The frame of a 12 kg·cm model-car servo carries its motor, gear pins and lower output bearing; 50,000 are needed yearly. From the centre of its top joint face, it meets a cover pocket of 38.84×18.54 mm (18 wide above), sits in a sleeve rebate of 39.3×19.0 with its floor at −1.5, and passes 1.8 mm screws at (±17.6, ±7.45); the 17 mm motor's face lies at +3.8 on (9.9, 0), with a 5.4 mm boss and M1.6 threads at y ±5.3. A 10×2.5 bearing stands on −2.6 at (−11.5, 0) under 167 N, above a potentiometer with a 5.0 pilot and ears at −5.3, y ±6.9; a board's top lies at −11.4, notched at (−6.5, 8.2) and (−3.5, −8.2); and 1.5 mm pins at (5.05, 3.79), (3.78, −3.45), (−2.52, −3.46) and (−2.70, 3.29) carry gears from +6.5, +6.2, +0.8 and +0.2, the last with a 10.55 mm wheel from +4.2. Motor boss, bearing and pins must lie within 0.04.

The motor's face is higher than the joint, so a 1.5 mm deck steps up into a platform with 1.7 mm over the motor. One PA6-GF30 moulding forms this shape cheaply at 50,000 a year. Moulding alone is unlikely to hold these axes within 0.04 mm, so register, bearing seat, motor pilot hole, pin holes and thrust faces are milled afterwards in one set-up.

Beside the motor at most 0.2 mm of wall would remain in the 17.6 mm wide platform. I open windows there instead of moulding a film.

The bearing sits in a 12.4 mm housing, which leaves 1.2 mm round it. Ribs tie this housing to the bosses of the two pins that stand beside the motor. Pin holes are 1.485 mm for a press fit, and raised bosses set each gear's height. The potentiometer's pilot hole shares the bearing's axis. Two legs reach down to hold the board, and their offset keys let it fit only one way.

The model, in CadQuery:

```python
"""Frame. Deck and motor platform.

Heights are from the underside of the servo's case; the top joint face, the brief's zero, is at deck_z = 17.4.
"""

import cadquery as cq
from math import acos, atan2, cos, degrees, dist, radians, sin, sqrt, tan

case_l = 40.5
case_w = 20.2
wall, draft_angle = 1.0, 0.6
rebate_slip = 0.15
bore_slip = 0.25
lead_in = 0.3
sleeve_wall = 1.1
rim_wall, rim_r = 0.6, 1.6
screw_pitch, screw_hole_d = (35.2, 14.9), 2.0
screw_pilot_d, screw_boss_d = 1.5, 3.7
deck_l, deck_w, deck_r, deck_z = 38.8, 18.5, 1.5, 17.4
deck_t, plinth_h = 1.5, 0.35
platform_z, platform_end_x, platform_w, platform_r, platform_draft = 22.9, 15.3, 17.6, 9.8, 3
platform_corner_r = 0.45
window_l, window_depth = 4.0, 0.55
housing_d, housing_z = 12.4, 13.5  # round the lower bearing
leg_x, leg_t = (-8.5, 0.5), 1.1
motor_at, motor_d, motor_top_z = (9.9, 0), 17.0, 21.2
motor_slip = 0.08
motor_boss_d = 5.4
motor_screw_pitch, motor_screw_d, motor_head_d, motor_head_h = 10.6, 1.6, 3.0, 1.0  # ISO 7046 M1.6
motor_screw_sink = 0.3
# gears: module, teeth, shift, tip diameter
pinions = {
    0: (0.3, 9, 0.45, 3.5),  # on the motor
    1: (0.3, 17, 0.3, 5.85),
    2: (0.3, 10, 0.45, 3.8),
    3: (0.3, 11, 0.4, 4.1),
    4: (0.4, 12, 0.35, 5.85),
}
wheels = {
    1: (0.3, 32, -0.45, 9.95),
    2: (0.3, 32, -0.3, 10.0),
    3: (0.3, 32, -0.45, 9.95),
    4: (0.3, 34, -0.4, 10.55),
    5: (0.4, 35, -0.35, 14.5),  # on the output
}
gear_1_angle, gear_2_angle, gear_4_angle = 142, 260, 20.5  # as seen from the motor, from gear 1 and from the output
pinion_z = {0: (22.75, 25.45), 1: (23.9, 26.5), 2: (23.6, 26.4), 3: (18.2, 25.1), 4: (17.6, 25.45)}
pin_press = 0.015
gear_chamfer = 0.1
pin_d, pin_boss_d = 1.5, 3.8
pin_z = {1: motor_top_z, 2: motor_top_z, 3: 14.3, 4: 14.3}
output_at = (-11.5, 0)
bearing_d = 10
lower_bearing_z = 14.8  # in the deck, under the wheel
relief_d, relief_h = 8.6, 0.2  # a shoulder touches one ring only
pot_pilot_d = 5.0
pot_ear_z = 12.1
pot_ear_t = 1.0
pot_screw_pitch = 13.8
pot_screw_l = 5
board_t = 0.8
board_z = 5.2
board_float = 0.15
board_key_l = 2.0
board_keys = [(-6.5, 1), (-3.5, -1)]  # x and side: the board fits one way only


def polar(start, length, angle):
    return (start[0] + length * cos(radians(angle)), start[1] + length * sin(radians(angle)))


def heading(a, b):
    return degrees(atan2(b[1] - a[1], b[0] - a[0]))


def apex(a, from_a, b, from_b):
    """The point at these distances from a and b, to the left of the line from a to b."""
    span = dist(a, b)
    return polar(a, from_a, heading(a, b) + degrees(acos((from_a**2 + span**2 - from_b**2) / (2 * from_a * span))))


def centres(n):
    """From the axis of pinion n to that of the wheel it drives."""
    module, teeth = pinions[n][:2]
    return module * (teeth + wheels[n + 1][1]) / 2


def level(z):
    return cq.Workplane("XY", origin=(0, 0, z))


def cone(at, z, bottom_r, top_r, height):
    """An upright cone that stands at height z."""
    return cq.Solid.makeCone(bottom_r, top_r, height, cq.Vector(at[0], at[1], z))


slope = tan(radians(draft_angle))
ledge_z = deck_z - deck_t
plinth = (case_l - 2 * (rim_wall + rebate_slip), case_w - 2 * (rim_wall + rebate_slip), rim_r - rebate_slip)  # what lies in a rebate of the sleeve
leg_y = case_w / 2 - sleeve_wall - bore_slip - leg_t / 2
motor_pilot_d, pot_seat_d = motor_boss_d + 0.02, pot_pilot_d + 0.04
pot_screws_at = [(output_at[0], side * pot_screw_pitch / 2) for side in (-1, 1)]
screws_at = [(sx * screw_pitch[0] / 2, sy * screw_pitch[1] / 2) for sx in (-1, 1) for sy in (-1, 1)]
motor_screws_at = [(motor_at[0], side * motor_screw_pitch / 2) for side in (-1, 1)]
axis_at = {0: motor_at, 1: polar(motor_at, centres(0), gear_1_angle), 4: polar(output_at, centres(4), gear_4_angle), 5: output_at}
axis_at[2] = polar(axis_at[1], centres(1), gear_2_angle)
axis_at[3] = apex(axis_at[2], centres(2), axis_at[4], centres(3))


def platform():
    """The raised motor platform, solid."""
    y, r = platform_w / 2, platform_corner_r
    arc_x = motor_at[0] - sqrt(platform_r**2 - y**2)
    x1, x2 = motor_at[0] - window_l / 2, motor_at[0] + window_l / 2
    land_y = y - window_depth  # reliefs give the windows' feather edges a land
    return (
        level(deck_z)
        .moveTo(arc_x, -y)
        .lineTo(x1, -y)
        .lineTo(x1, -land_y)
        .lineTo(x2, -land_y)
        .lineTo(x2, -y)
        .lineTo(platform_end_x - r, -y)
        .tangentArcPoint((platform_end_x, -y + r), relative=False)
        .lineTo(platform_end_x, y - r)
        .tangentArcPoint((platform_end_x - r, y), relative=False)
        .lineTo(x2, y)
        .lineTo(x2, land_y)
        .lineTo(x1, land_y)
        .lineTo(x1, y)
        .lineTo(arc_x, y)
        .threePointArc((motor_at[0] - platform_r, 0), (arc_x, -y))
        .close()
        .extrude(platform_z - deck_z, taper=platform_draft)
    )


def motor_room():
    """The motor's bore, which breaks through the platform's end and both its sides, and the lead-in of its pilot hole."""
    depth, r = motor_top_z - housing_z, motor_d / 2 + motor_slip
    bore = cq.Workplane(obj=cone(motor_at, housing_z, r + depth * slope, r, depth))
    return bore.union(cone(motor_at, motor_top_z, motor_pilot_d / 2 + lead_in, motor_pilot_d / 2, lead_in))


leg_z, seat = board_z + board_t + board_float, bearing_d / 2
frame = (
    level(ledge_z)
    .rect(deck_l, deck_w)
    .extrude(deck_t)
    .edges("|Z")
    .fillet(deck_r)
    .faces(">Z")
    .edges()
    .chamfer(lead_in)
)
frame = frame.union(level(ledge_z).rect(plinth[0], plinth[1]).extrude(plinth_h).edges("|Z").fillet(plinth[2]))
frame = frame.union(platform())
# room for the fourth wheel
frame = frame.cut(level(motor_top_z - 0.2).pushPoints([axis_at[4]]).circle(wheels[4][3] / 2 + lead_in).extrude(platform_z))
for n, foot in ((1, platform_z), (2, platform_z), (3, deck_z), (4, deck_z)):  # the gears run on these bosses
    frame = frame.union(level(foot).pushPoints([axis_at[n]]).circle(pin_boss_d / 2).extrude(pinion_z[n][0] - foot))

for x, side in board_keys:  # legs that key the board and hold it down
    leg = (
        cq.Workplane("YX", origin=(sum(leg_x) / 2, side * leg_y, ledge_z))
        .rect(leg_t, leg_x[1] - leg_x[0])
        .extrude(ledge_z - leg_z, taper=draft_angle)
    )
    key = level(leg_z - board_t).center(x, side * leg_y).rect(board_key_l, 0.8).extrude(board_t)
    frame = frame.union(leg).union(key)

# housing of the lower bearing, and the long pins' bosses, ribbed to it and to each other
housing_h = ledge_z - housing_z
housing = level(housing_z).pushPoints([output_at]).circle(housing_d / 2).extrude(housing_h)
for n in (3, 4):
    housing = housing.union(level(housing_z).pushPoints([axis_at[n]]).circle(pin_boss_d / 2).extrude(housing_h))
for a, b in ((3, 4), (3, 5), (4, 5)):
    start, end = axis_at[a], axis_at[b]
    housing = housing.union(
        level(housing_z)
        .center((start[0] + end[0]) / 2, (start[1] + end[1]) / 2)
        .slot2D(dist(start, end) + wall, wall, heading(start, end))
        .extrude(housing_h)
    )
frame = frame.union(housing)

for at in pot_screws_at:  # the potentiometer's ears lie on these
    boss_h = ledge_z - pot_ear_z
    frame = frame.union(cone(at, pot_ear_z, screw_boss_d / 2 - boss_h * slope, screw_boss_d / 2, boss_h))
frame = frame.cut(level(pot_ear_z).pushPoints(pot_screws_at).circle(screw_pilot_d / 2).extrude(pot_screw_l - pot_ear_t + 0.5))
for at in pot_screws_at:
    frame = frame.cut(cone(at, pot_ear_z, screw_hole_d / 2, screw_pilot_d / 2, lead_in))

# seat of the lower bearing, and pilot hole of the potentiometer
floor, pilot = lower_bearing_z - relief_h, pot_seat_d / 2
frame = frame.cut(
    cq.Workplane("XZ", origin=(*output_at, 0))
    .polyline([
        (0, housing_z), (pilot + lead_in, housing_z), (pilot, housing_z + lead_in), (pilot, floor), (relief_d / 2, floor), (relief_d / 2, lower_bearing_z),
        (seat, lower_bearing_z), (seat, deck_z - lead_in), (seat + lead_in, deck_z), (0, deck_z),
    ])
    .close()
    .revolve(360, (0, 0, 0), (0, 1, 0))
)

frame = frame.cut(motor_room())
frame = frame.cut(level(0).pushPoints(screws_at).circle(screw_hole_d / 2).extrude(platform_z))
for at in screws_at:
    frame = frame.cut(cone(at, ledge_z, screw_hole_d / 2 + lead_in, screw_hole_d / 2, lead_in))
frame = frame.cut(level(0).pushPoints([motor_at]).circle(motor_pilot_d / 2).extrude(platform_z))

rim_depth = motor_screw_sink + motor_head_h - (motor_head_d - motor_screw_d) / 2
frame = frame.cut(level(platform_z).pushPoints(motor_screws_at).circle(motor_head_d / 2 + 0.05).extrude(-rim_depth))
for at in motor_screws_at:
    frame = frame.cut(cone(at, platform_z - rim_depth - motor_head_d / 2, 0, motor_head_d / 2, motor_head_d / 2))
frame = frame.cut(level(motor_top_z).pushPoints(motor_screws_at).circle(motor_screw_d / 2 + 0.1).extrude(platform_z - motor_top_z))

for n in pin_z:
    frame = (
        frame.copyWorkplane(level(pinion_z[n][0]))
        .pushPoints([axis_at[n]])
        .cskHole(pin_d - pin_press, pin_d + 2 * gear_chamfer, 90, pinion_z[n][0] - pin_z[n])
    )

result = frame
```
